Please design the hollow shaft between a frameless motor and a strain wave gear: 3,500 rpm, 0.48 Nm peak. A 12 mm tube passes through it, turning slowly, and must not be touched.

From the shaft's front end:
- Bearing 15 x 24 x 5, from 0 to 5.
- Wave generator, bore 16 with a driving flat 7.65 from the axis, from 5.0 to 14.6.
- Bearing 17 x 26 x 5, from 14.6 to 19.6, which fixes the shaft axially. The housing's lip behind it, bore 23, reaches to 20.6 and must not be touched.
- Rotor, bore 19, 10 long, from 21.3. It runs 0.4 mm inside a 26 mm stator bore.
- Encoder magnet ring, 15 x 29 x 2, from 33.3.

The shaft, with rotor and magnet ring bonded on, is pressed through the rear bearing from behind. Wave generator and front bearing then go on from the front. The space is dry, with gear grease at the front end. 300 pieces a year.

With a 0.4 mm air gap, all running seats must share one axis. The shaft is turned from quenched and tempered 42CrMo4, then both journals and the wave generator's seat are ground in one holding, in a collet on the rotor's seat. Phosphating is enough in a dry space. It is done before grinding, as a layer of several microns would tighten the bearings' fits.

Seats grow from the front, 15.01, 16.03 and 17.01 mm, so each pressed part slides freely to its own place. A 19.4 mm shoulder stops the rear bearing, and a 21.5 mm collar locates the rotor. Rotor and magnet ring are bonded on seats 0.05 mm under their bores.

A flat, 0.35 mm deep on the 16 mm seat, drives the wave generator as well as the press fit.

The bore is 12.6 mm, 0.3 mm clear of the tube all round. That leaves thin walls, 1.05 mm at the front grinding relief, but 0.48 Nm gives only about 1 MPa of shear at the relief behind the wave generator's seat. The trade-off is a rotor that overhangs the rear bearing, its middle 9.2 mm behind the bearing's.

CAD program (build123d, mm):

```python
"""Motor shaft."""

import math
from build123d import *

PRESS = 0.03
BEARING_PRESS = 0.01
BOND = 0.05
EDGE, LEAD = 0.2, 0.3  # broken edge, lead-in chamfer
PRESS_LEAD = (0.15, 0.4)
BODY_D = 60
DISC_T = 5
DISC_GAP = 0.5
HOUSING_L = 47.5
BAND_L = 5
GRIND_RELIEF = (0.15, 0.9)  # depth, width
SPIGOT_L = 9.5
END_GAP = 0.2
HOLDER_L = 7.5
ROLLER = (25, 41, 8)
CLAMP_T = 2
SHIM_T = 0.1
GEAR_W = 6
CUP_L = 22.5
CUP_TO_GEAR = 17.5
GEAR_M = 3
WAVE_BORE_D = 16
WAVE_W = 6
WAVE_FLAT = 0.35
WAVE_FRONT_HUB, WAVE_REAR_HUB = (17.8, 3), (19.4, 0.6)  # across, long: they space the two inner rings
HEAD_GAP = 0.3
POCKET_FLOOR = 0.8
FRONT_BALL = (15, 24, 5)
BALL = (17, 26, 5)
STACK_L = 9
END_TURN = 2.2
ROTOR_BORE_D = 19
ROTOR_L = 10
SHAFT_BORE_D, SHAFT_SHOULDER_D, COLLAR_D, COLLAR_T = 12.6, 19.4, 21.5, 1
COIL_GAP = 0.5
MAGNET_RING = (15, 29, 2)
SENSOR_ROOM = 1.4
LAND_H = 0.8
HOUSING_X = DISC_T + DISC_GAP
SEAM_X = HOUSING_X + HOUSING_L
RING_X, RING_L = SEAM_X - SPIGOT_L, 2 * SPIGOT_L + BAND_L
ROLLER_X = HOUSING_X + HOLDER_L
CLAMP_X = ROLLER_X + ROLLER[2]
CUP_X = CLAMP_X + CLAMP_T + SHIM_T
GEAR_X = CUP_X + CUP_TO_GEAR
WAVE_X, REAR_BALL_X = CUP_X + CUP_L - WAVE_W - WAVE_FRONT_HUB[1], CUP_X + CUP_L + WAVE_REAR_HUB[1]
FRONT_BALL_X = WAVE_X - FRONT_BALL[2]
POCKET_X = GEAR_X + GEAR_W + GEAR_M + HEAD_GAP
STATOR_X = POCKET_X + POCKET_FLOOR + COIL_GAP + END_TURN
ROTOR_X = STATOR_X - (ROTOR_L - STACK_L) / 2
DRIVE_X = RING_X + RING_L + LAND_H
MAGNET_X = DRIVE_X - SENSOR_ROOM - MAGNET_RING[2]


def grind_relief(d, shoulder, side):
    """Root diameter, start and width of the wheel's run-out before (-1) or behind (1) a shoulder."""
    depth, width = GRIND_RELIEF
    return d - 2 * depth, shoulder + min(side * width, 0), width


MAGNET_SEAT_D = MAGNET_RING[0] - BOND
FRONT_JOURNAL_D, WAVE_SEAT_D, JOURNAL_D = FRONT_BALL[0] + BEARING_PRESS, WAVE_BORE_D + PRESS, BALL[0] + BEARING_PRESS
WAVE_Z, JOURNAL_Z, COLLAR_Z, MAGNET_Z = (x - FRONT_BALL_X for x in (WAVE_X + END_GAP, REAR_BALL_X + END_GAP, ROTOR_X, MAGNET_X))
SHOULDER_Z = REAR_BALL_X + BALL[2] - FRONT_BALL_X
SHAFT_L = MAGNET_Z + MAGNET_RING[2]
WAVE_FLAT_END = JOURNAL_Z - EDGE
SHAFT = ([(FRONT_JOURNAL_D, 0, LEAD), (FRONT_JOURNAL_D, WAVE_Z), (WAVE_SEAT_D, WAVE_Z, PRESS_LEAD), (WAVE_SEAT_D, JOURNAL_Z),
          (JOURNAL_D, JOURNAL_Z, PRESS_LEAD), (JOURNAL_D, SHOULDER_Z), (SHAFT_SHOULDER_D, SHOULDER_Z), (SHAFT_SHOULDER_D, COLLAR_Z - COLLAR_T),
          (COLLAR_D, COLLAR_Z - COLLAR_T, EDGE), (COLLAR_D, COLLAR_Z, EDGE), (ROTOR_BORE_D - BOND, COLLAR_Z), (ROTOR_BORE_D - BOND, MAGNET_Z, LEAD),
          (MAGNET_SEAT_D, MAGNET_Z), (MAGNET_SEAT_D, SHAFT_L, LEAD)],
         [(SHAFT_BORE_D, 0, EDGE), (SHAFT_BORE_D, SHAFT_L, EDGE)])
SHAFT_GROOVES = [grind_relief(FRONT_BALL[0], WAVE_Z, -1), grind_relief(WAVE_BORE_D, JOURNAL_Z, -1), grind_relief(BALL[0], SHOULDER_Z, -1)]


def chamfered(outside, inside):
    """Both sides of a section as plain (diameter, z) points, with their chamfers cut."""
    sides = []
    for side, other in ((outside, inside), (inside, outside)):
        points = []
        for before, (d, z, *edge), after in zip([other[0], *side], side, [*side[1:], other[-1]]):
            if not edge:
                points.append((d, z))
                continue
            radial, axial = edge[0] if isinstance(edge[0], tuple) else (edge[0], edge[0])
            for to in (before, after):
                on_face = math.isclose(to[1], z, abs_tol=1e-6)
                points.append((d + math.copysign(2 * radial, to[0] - d), z) if on_face else (d, z + math.copysign(axial, to[1] - z)))
        sides.append(points)
    return sides


def half_section(outside, inside, grooves=(), inner_grooves=()):
    """The sketch that a turned piece is revolved from."""
    outer, inner = chamfered(outside, inside)
    with BuildSketch(Plane.XZ) as section:
        Polygon(*[(d / 2, z) for d, z in outer + inner[::-1]], align=None)
        for cuts, side in ((grooves, Align.MIN), (inner_grooves, Align.MAX)):
            for root, z, width in cuts:
                with Locations((root / 2, z)):
                    Rectangle(BODY_D, width, align=(side, Align.MIN), mode=Mode.SUBTRACT)
    return section.sketch


with BuildPart() as shaft:
    revolve(half_section(*SHAFT, SHAFT_GROOVES), Axis.Z)
    with Locations((0, WAVE_BORE_D / 2 - WAVE_FLAT, 0)):  # the flat that drives the wave generator
        Box(WAVE_BORE_D, 1, WAVE_FLAT_END, align=(Align.CENTER, Align.MIN, Align.MIN), mode=Mode.SUBTRACT)

result = shaft.part
```
